Four planets of a crawler's final drive turn on this fixed carrier, which passes up to 11,900 N m to the motor casing. The planets are 83 mm across and 52 mm wide, with a 1 mm washer at each end, on an orbit of 60 mm radius inside a ring gear of 195 mm tip diameter. Their pins have 25 mm ends and bear 49.7 kN each at stall. From the casing's face stand eight 16 mm dowels at 66 mm radius, 27° either side of each planet; four M10 threads lie at 42 mm radius, midway between planets. A 25 × 42 × 3 mm washer under the sun gear rests on the carrier. A shaft from the motor, 24 mm across its splines, passes through the middle of both. A separate 9.5 mm plate will hold the pins' far ends. Behind the rim, 1 mm from the casing's face, lies a bearing nut with 5.2 mm holes at 88.5 mm radius, which must be locked.

Held at one end only, a pin would bend under 49.7 kN × 27 mm, which is 880 N/mm² on its 25 mm end. So the carrier has legs that reach past the planets and carry a second support.

It is turned from 42CrMo4 as a cup of 189 mm, which leaves 3 mm to the ring gear. Four 85 mm pockets are then milled for the planets, with 1 mm of room round each. What remains is a 12 mm cheek and four legs 54.4 mm high. The legs' thin tips are milled blunt.

The casing's dowels take 11,900 N m / (8 × 0.066 m) = 22.5 kN each, at about 120 N/mm² on the cheek. Four countersunk M10 screws only hold the carrier on. In each leg's end are a 16 mm dowel hole and two M6 threads for the plate. A 5 mm hole at the back takes a pin that locks the nut.

The part in build123d (millimetres):

```python
"""Slow carrier. The casing's face is at z = 19, and the legs rise from the cheek toward +z."""

import math
from collections import namedtuple
from build123d import *

PLATE = 9.53
DOWEL_SLIP = 0.03
COARSE = {6: 1, 10: 1.5, 12: 1.75, 14: 2, 16: 2, 24: 3}
CLEAR = {6: 6.6, 10: 10.5, 12: 13, 14: 15, 16: 17.5}  # holes for screws
SUNK_HEAD = 2.24  # an ISO 10642 head, in diameters of its thread
CASING_NOSE = 19
DOWEL_L = 30
RING_NUT_T = 7
LOCK_R, LOCK_D, LOCK_L = 88.5, 5, 16  # one pin locks the nut: the carrier fits on its dowels in four positions, which with the nut's nine holes set the nut in steps of 10 degrees
MODULE = 2.5
SHIFT = 0.4
SLOW_SUN = 16
SLOW_PLANET = 32
SLOW_PLANETS = 4
SLOW_R = MODULE * (SLOW_SUN + SLOW_PLANET) / 2
SHIM_T = 1
PLANET_PLAY = 0.2
PLANET_ROOM = 1
SLOW_CARRIER_D = 189
SLOW_CHEEK = 12
SLOW_LEG_R = 60
SLOW_W = 52
SLOW_SHANK_D = 25
SLOW_LEG_DOWEL = (82, 0)
SLOW_LEG_SCREWS = [(84, -17.5), (84, 17.5)]
LEG_THREAD = 12
LEG_TRIM_D = 19.05  # takes the feather edge off a leg, where a planet's room runs out through the rim
TORQUE_DOWEL_D = 16
TORQUE_DOWEL_R = 66
TORQUE_DOWEL_ANGLE = 27
CARRIER_SCREW_R = 42
SUN_WASHER_BORE = 25
SUN_WASHER_D = 42
SUN_WASHER_T = 3
SLOW_FLOOR = CASING_NOSE + SLOW_CHEEK
SLOW_Z = SLOW_FLOOR + SHIM_T + PLANET_PLAY
SLOW_TOP = SLOW_Z + SLOW_W + PLANET_PLAY + SHIM_T
UP = (Align.CENTER, Align.CENTER, Align.MIN)
DOWN = (Align.CENTER, Align.CENTER, Align.MAX)


def polar(r, degrees):
    return r * math.cos(math.radians(degrees)), r * math.sin(math.radians(degrees))


def outline(corners):
    """A flat shape through corners (x, y), or (x, y, radius) where they are rounded."""
    with BuildSketch() as shape:
        points = [c[:2] for c in corners]
        turning = sum(a[0] * b[1] - a[1] * b[0] for a, b in zip(points, points[1:] + points[:1]))
        Polygon(*(points if turning > 0 else points[::-1]), align=None)
        for x, y, radius in (c for c in corners if len(c) == 3):
            fillet(shape.vertices().sort_by_distance((x, y, 0))[0], radius)
    return shape.sketch


def half_section(steps):
    """The points (r, z) of a turned piece from its steps (diameter, z), or (diameter, z, chamfer)."""
    corners, points = [Vector(s[0] / 2, s[1]) for s in steps], []
    for k, (step, here) in enumerate(zip(steps, corners)):
        ends = [here + (other - here).normalized() * step[2] for other in (corners[k - 1], corners[(k + 1) % len(steps)])] if len(step) == 3 else [here]
        points += [(p.X, p.Y) for p in ends]
    return points


def section(steps):
    return Plane.XZ * outline(half_section(steps))


def turned(steps):
    with BuildPart() as piece:
        revolve(section(steps), Axis.Z)
    return piece.part


def tapped_hole(d, deep):
    """A blind thread downward from z = 0, with its core hole drilled three pitches deeper."""
    core, end = d - COARSE[d], -deep - 3 * COARSE[d]
    return turned([(0, 0), (d, 0), (d, -deep), (core, -deep), (core, end), (0, end - 0.18 * core)])


def sunk_hole(d, deep):
    """A hole for a countersunk screw, downward from z = 0."""
    head = SUNK_HEAD * d
    return turned([(0, 0), (head, 0), (CLEAR[d], (CLEAR[d] - head) / 2), (CLEAR[d], -deep), (0, -deep)])


def tip_d(teeth, shift, module=MODULE):
    return module * (teeth + 2 + 2 * shift)


def planet_spots(r, count):
    return [polar(r, k * 360 / count) for k in range(count)]


def on_legs(count, *spots):
    """The same spots on each leg of a carrier, given outward along the leg and across it."""
    return [tuple(Vector(spot).rotate(Axis.Z, (k + 0.5) * 360 / count))[:2] for k in range(count) for spot in spots]


TORQUE_DOWELS = [polar(TORQUE_DOWEL_R, k * 360 / SLOW_PLANETS + way * TORQUE_DOWEL_ANGLE) for k in range(SLOW_PLANETS) for way in (-1, 1)]
CARRIER_SCREWS, LOCK_SPOT = on_legs(SLOW_PLANETS, (CARRIER_SCREW_R, 0)), on_legs(SLOW_PLANETS, (LOCK_R, 0))[0]
SUN_WASHER_Z = SLOW_FLOOR + 0.5 - SUN_WASHER_T
SLOW_CARRIER = [(SUN_WASHER_BORE + 1, CASING_NOSE), (SLOW_CARRIER_D, CASING_NOSE, 1), (SLOW_CARRIER_D, SLOW_TOP, 0.5), (2 * SLOW_LEG_R, SLOW_TOP), (2 * SLOW_LEG_R, SLOW_FLOOR),
                (SUN_WASHER_D + 0.2, SLOW_FLOOR), (SUN_WASHER_D + 0.2, SUN_WASHER_Z), (SUN_WASHER_BORE + 1, SUN_WASHER_Z)]
Stage = namedtuple("Stage", "rim_d pins shank_d room_d floor top holder_t dowels dowel_d screws")
SLOW = Stage(SLOW_CARRIER_D, planet_spots(SLOW_R, SLOW_PLANETS), SLOW_SHANK_D, tip_d(SLOW_PLANET, -SHIFT) + 2 * PLANET_ROOM, SLOW_FLOOR, SLOW_TOP, PLATE,
             on_legs(SLOW_PLANETS, SLOW_LEG_DOWEL), TORQUE_DOWEL_D, on_legs(SLOW_PLANETS, *SLOW_LEG_SCREWS))


def leg_dowel_z(stage):
    return stage.top + stage.holder_t - 0.3 - DOWEL_L


def leg_tips(stage):
    """Where the planets' rooms meet the carrier's rim."""
    rim, room, orbit, count = stage.rim_d / 2, stage.room_d / 2, math.hypot(*stage.pins[0]), len(stage.pins)
    aside = math.degrees(math.acos((rim ** 2 + orbit ** 2 - room ** 2) / (2 * rim * orbit)))
    return [polar(rim, k * 360 / count + way * aside) for k in range(count) for way in (-1, 1)]


def legged_carrier(blank, stage):
    with BuildPart() as carrier:
        revolve(section(blank), Axis.Z)
        with Locations(*[(x, y, stage.floor) for x, y in stage.pins]):
            Cylinder(stage.room_d / 2, stage.top - stage.floor, align=UP, mode=Mode.SUBTRACT)
            Cylinder(stage.shank_d / 2, SLOW_CHEEK, align=DOWN, mode=Mode.SUBTRACT)
        with Locations(*[(x, y, stage.floor) for x, y in leg_tips(stage)]):
            Cylinder(LEG_TRIM_D / 2, stage.top - stage.floor, align=UP, mode=Mode.SUBTRACT)
        with Locations(*[(x, y, leg_dowel_z(stage) - 1) for x, y in stage.dowels]):
            Cylinder(stage.dowel_d / 2, DOWEL_L, align=UP, mode=Mode.SUBTRACT)
        with Locations(*[(x, y, stage.top) for x, y in stage.screws]):
            add(tapped_hole(6, LEG_THREAD), mode=Mode.SUBTRACT)
    return carrier.part


with BuildPart() as carrier:
    add(legged_carrier(SLOW_CARRIER, SLOW))
    with Locations(*[(x, y, SLOW_FLOOR) for x, y in TORQUE_DOWELS]):
        Cylinder((TORQUE_DOWEL_D + DOWEL_SLIP) / 2, SLOW_CHEEK, align=DOWN, mode=Mode.SUBTRACT)
    with Locations(*[(x, y, SLOW_FLOOR) for x, y in CARRIER_SCREWS]):
        add(sunk_hole(10, SLOW_CHEEK), mode=Mode.SUBTRACT)
    with Locations((*LOCK_SPOT, CASING_NOSE)):
        Cylinder(LOCK_D / 2, LOCK_L - RING_NUT_T + 1, align=UP, mode=Mode.SUBTRACT)

result = carrier.part
```
